This is the upright of a microscope stand, on which a holder slides, swings and is clamped. Measured from its lower end, it stands in a 32.0 mm seat 5 mm deep, pulled down by an M10 bolt that reaches 15 mm into it. A collar fills the space up to 26 mm, and above that a holder 100 mm long with a 32.0 mm bore needs at least 100 mm of travel. A plastic cap closes the top: its 26.6 mm skirt reaches 7.5 mm in, with a 27.6 mm snap bead 4.5 to 5.5 mm down. The head pulls with 30 N at 159 mm, a brass screw point presses on the side with 1,250 N, and the pillar must weigh at least 1.2 kg to steady the stand. It is wiped with alcohol. Yearly need: 5,000.

Weight decides the section. The head's moment of 4.8 N m stresses a solid 32 mm bar to only 1.5 MPa, so a tube would carry it, but the solid bar weighs 1.5 kg and steadies the stand.

It is C45 bar, turned, ground and chromed for a smooth running surface that stands wiping. The diameter is 31.93 mm before plating, which leaves about 0.05 mm of play in a 32.0 mm bore after it.

The length is 253 mm. The full diameter ends 5 mm below the top, at 248 mm, so the holder has 122 mm of travel with its whole bore supported. The taper above, down to 28.4 mm, guides a holder on. The foot has an M10 thread 19 mm deep, more than the bolt reaches. The top is bored 26.8 mm, 9 mm deep, with a 28 mm groove for the cap's bead. The groove lies near the thick end of the taper, where about 1.7 mm of wall remains outside it.

CAD program (OpenSCAD, mm):

```openscad
// Pillar: solid bar, whose weight steadies the stand.

$fn = 96;

PILLAR_D = 31.93;
PILLAR_L = 253;
PILLAR_TOP_D = 28.4;
PILLAR_TAPER = 5;
CAP_BORE = 26.8;  // in the top, for the cap's skirt
CAP_SEAT = 9;
PILLAR_TAP = 19;
BEAD = 0.4;
BEAD_Z = 5;
GROOVE_PLAY = 0.2;  // round the bead of the pillar's cap
eps = 0.01;

// A round piece from its half section [radius, z].
module turned(outline) {
    rotate_extrude() polygon(outline);
}

// A blind hole down from z = 0 with its drill point, and its thread at the major diameter.
module drilled(d, depth, tap, tap_depth) {
    turned([
        [0, eps], [tap / 2, eps], [tap / 2, -tap_depth], [d / 2, -tap_depth],
        [d / 2, -depth], [0, -depth - 0.3 * d]
    ]);
}

// The ring by which a cap snaps into a bore of diameter d, below the cap's seat at z = 0.
module bead(d, play = 0) {
    r = d / 2 + BEAD + play;
    ledge = 0.5 + play - BEAD_Z;
    turned([
        [d / 2 - 1, ledge], [r, ledge], [r, -BEAD_Z - 0.5],
        [d / 2 - 0.1, -BEAD_Z - 1.5], [d / 2 - 1, -BEAD_Z - 1.5]
    ]);
}

module pillar() {
    r = PILLAR_D / 2;
    difference() {
        turned([
            [0, 0], [r - 0.5, 0], [r, 0.5], [r, PILLAR_L - PILLAR_TAPER],
            [PILLAR_TOP_D / 2, PILLAR_L], [0, PILLAR_L]
        ]);
        rotate([180, 0, 0]) drilled(8.5, PILLAR_TAP + 5, 10, PILLAR_TAP);
        translate([0, 0, PILLAR_L]) {
            translate([0, 0, -CAP_SEAT]) cylinder(d = CAP_BORE, h = CAP_SEAT + eps);
            bead(CAP_BORE, GROOVE_PLAY);
        }
    }
}

pillar();
```
